Two 18 kg carriages run along the front of this beam. Origin: mid-length, mid-height, front face; x along, z up, mm.

- Columns at x = ±830; M10 from below at x = ±755 and ±905, 38.1 behind the front; 8 mm dowels at x = -905 and 755, 20.2 behind
- Welded to the front, 1850 long: rail pads 44.45 wide at z = ±85, magnet pad 63.5 wide at z = 0
- End stops on feet 76 × 28, M8 pairs 48 apart, centred at x = -118 and 808 for z = -47.5, and at 118 and -808 for z = 47.5; each takes 4.8 kN along x
- M12 × 1 switches, screwed into the front: (705, -47.5) and (-705, 47.5)
- On top, cable chains: M4, x = ±365, 16.4 and 59.8 behind the front
- At the back: M5 at x = ±250 and ±750, z = 85; switch leads leave at x = ±540, z = 0

A twin beam stands 116 behind, front to back face. Sag under the carriages: below 0.02. 240 a year.

The front face sets the height. Two rail pads, the magnet pad and two 31 mm lanes for the end stops add up to 214 mm, so a 228.6 × 76.2 mm box section takes them. Between its 14 mm corners only 200.6 mm is flat, so each rail pad stands 6.9 mm over a corner, and its outer weld must fill a gap of 1.8 mm. The section leaves 40 mm to the twin beam.

With a 9.53 mm wall, I = 30 × 10⁶ mm⁴. Both carriages at mid-span, 353 N over 1660 mm, bend it by 353 × 1660³ / (48 × 210,000 × 30 × 10⁶) = 0.005 mm.

S235 suits the welded pads. An end stop's foot leaves only 1.3 mm to the rail pad and 1.8 mm to the magnet pad, so the welds in the lanes must break off beside each foot. The tube is sawn to 1856 mm, stress-relieved with its pads on, and only then faced and drilled. Only the last 200 mm of the underside at each end is faced, by 1 mm, as the rest touches nothing.

All threads go through the wall, which avoids nuts inside a closed tube. The M10 threads have 8.5 mm of wall left at the faced seats. Switch leads leave through two 18 mm holes in the back.

Only the dowel hole at x = -905 is round, 8.02 mm. The dowels stand 1660 mm apart on two columns; one degree between beam and base already shifts them by 0.02 mm, which is all the play that two round holes would have. So the hole at x = 755 is a slot, 8.02 mm wide and 10 mm long along x: it gives 1 mm either way, and still holds the beam from front to back.

The model, in FreeCAD:

```python
"""Beam. The origin lies on the floor under the middle of the machine, with y toward the back:
the beam's front face is at y = -96.2 and its mid-height at z = 1125."""

import FreeCAD as App
import Part
from FreeCAD import Vector

THREE_EIGHTHS = 9.53
LEAD_IN = 0.5
RISER_X = 420
SHOCK_STROKE = 25
SHOCK_CAP = 10
SHOCK_NOSE = 5
DOG_L = 76
DOG_PITCH = 48
SHOCK_POST = 20
BEAM_X, BEAM_W, BEAM_H, BEAM_R, BEAM_GAP, BEAM_Z = 928, 76.2, 228.6, 14, 20, 1125
BEAM_FRONT, BEAM_MID = -BEAM_GAP - BEAM_W, -BEAM_GAP - BEAM_W / 2
BEAM_SEAT = (200, 1)  # the beam's ends are faced where they lie on the uprights
BEAM_BOTTOM, BEAM_TOP = BEAM_Z - BEAM_H / 2 + BEAM_SEAT[1], BEAM_Z + BEAM_H / 2
UPRIGHT_X = 830
CAP_HOLE_X = 75
CAP_DOWEL_Y = 76
LANE_Z = 47.5
TRAVERSE = (-30, 720)  # a right-hand head; a left-hand head has the mirror of it
CHAIN = (74, 26)
CHAIN_X = 345
CHAIN_LINK = 30
UP, DOWN, BACK, FRONT = Vector(0, 0, 1), Vector(0, 0, -1), Vector(0, 1, 0), Vector(0, -1, 0)


def both(*sizes):
    return [side * size for size in sizes for side in (-1, 1)]


def row(middle, pitch, count):
    return [middle + pitch * (k - (count - 1) / 2) for k in range(count)]


def grid(*axes):
    xs, ys, zs = (a if isinstance(a, (list, tuple)) else [a] for a in axes)
    return [Vector(x, y, z) for x in xs for y in ys for z in zs]


def holes(shape, points, way, d, depth):
    return shape.cut([Part.makeCylinder(d / 2, depth, p, way) for p in points])


def seats(shape, points, way, d, depth):
    """Fitted bores with their lead-in."""
    shape = holes(shape, points, way, d, depth)
    return shape.cut([Part.makeCone(d / 2 + LEAD_IN, d / 2, LEAD_IN, p, way) for p in points])


def slot(length, width, depth, middle):
    """A slot along x, extruded upward from its middle."""
    r, a = width / 2, (length - width) / 2
    wire = Part.Wire([
        Part.LineSegment(middle + Vector(-a, -r, 0), middle + Vector(a, -r, 0)).toShape(),
        Part.Arc(middle + Vector(a, -r, 0), middle + Vector(a + r, 0, 0), middle + Vector(a, r, 0)).toShape(),
        Part.LineSegment(middle + Vector(a, r, 0), middle + Vector(-a, r, 0)).toShape(),
        Part.Arc(middle + Vector(-a, r, 0), middle + Vector(-a - r, 0, 0), middle + Vector(-a, -r, 0)).toShape(),
    ])
    return Part.Face(wire).extrude(UP * depth)


def rounded_bar(width, height, radius):
    """A bar along the beam with its four long edges rounded."""
    bar = Part.makeBox(2 * BEAM_X, width, height, Vector(-BEAM_X, BEAM_MID - width / 2, BEAM_Z - height / 2))
    return bar.makeFillet(radius, [e for e in bar.Edges if e.BoundBox.XLength > BEAM_X])


def box_tube(width, height, wall, radius):
    return rounded_bar(width, height, radius).cut(rounded_bar(width - 2 * wall, height - 2 * wall, radius - wall))


def lane(hand):
    return BEAM_Z - hand * LANE_Z


CHAIN_BOLTS = grid(both(CHAIN_X + CHAIN_LINK / 2 + 5), [BEAM_MID + y for y in both(CHAIN[0] / 3 - 3)], BEAM_TOP)
BEAM_BOLTS = grid(both(UPRIGHT_X - CAP_HOLE_X, UPRIGHT_X + CAP_HOLE_X), BEAM_MID, BEAM_BOTTOM)
BEAM_DOWELS = grid([x - CAP_HOLE_X for x in both(UPRIGHT_X)], -CAP_DOWEL_Y, BEAM_BOTTOM)
WALL_BOLTS = grid(row(0, 500, 4), -BEAM_GAP, 1210)

SHOCK_REACH = SHOCK_POST / 2 + SHOCK_STROKE + SHOCK_CAP
X_SHOCKS = [Vector(hand * (x + end * (DOG_L / 2 + SHOCK_REACH + SHOCK_NOSE)), BEAM_FRONT, lane(hand))
            for hand in (1, -1) for x, end in zip(TRAVERSE, (-1, 1))]
SHOCK_BOLTS = [p + Vector(x, 0, 0) for p in X_SHOCKS for x in both(DOG_PITCH / 2)]
X_HOMES = [Vector(hand * (TRAVERSE[1] - 15), BEAM_FRONT, lane(hand)) for hand in (1, -1)]

beam = box_tube(BEAM_W, BEAM_H, THREE_EIGHTHS, BEAM_R)
for x in (-BEAM_X, BEAM_X - BEAM_SEAT[0]):
    beam = beam.cut(Part.makeBox(BEAM_SEAT[0], BEAM_W, BEAM_SEAT[1], Vector(x, BEAM_FRONT, BEAM_BOTTOM - BEAM_SEAT[1])))
beam = holes(beam, CHAIN_BOLTS, DOWN, 4, THREE_EIGHTHS)
beam = holes(beam, SHOCK_BOLTS, BACK, 8, THREE_EIGHTHS)
beam = holes(beam, BEAM_BOLTS, UP, 10, THREE_EIGHTHS)
beam = seats(beam, BEAM_DOWELS[:1], UP, 8.02, THREE_EIGHTHS)
beam = beam.cut(slot(10, 8.02, THREE_EIGHTHS, BEAM_DOWELS[1]))  # a slot, as the dowels stand on two columns
beam = holes(beam, X_HOMES, BACK, 12, THREE_EIGHTHS)
beam = holes(beam, grid(both(RISER_X + 120), -BEAM_GAP, BEAM_Z), FRONT, 18, THREE_EIGHTHS)  # for the home switches' leads
beam = holes(beam, WALL_BOLTS, FRONT, 5, THREE_EIGHTHS)

result = beam.removeSplitter()
Part.show(result)
```
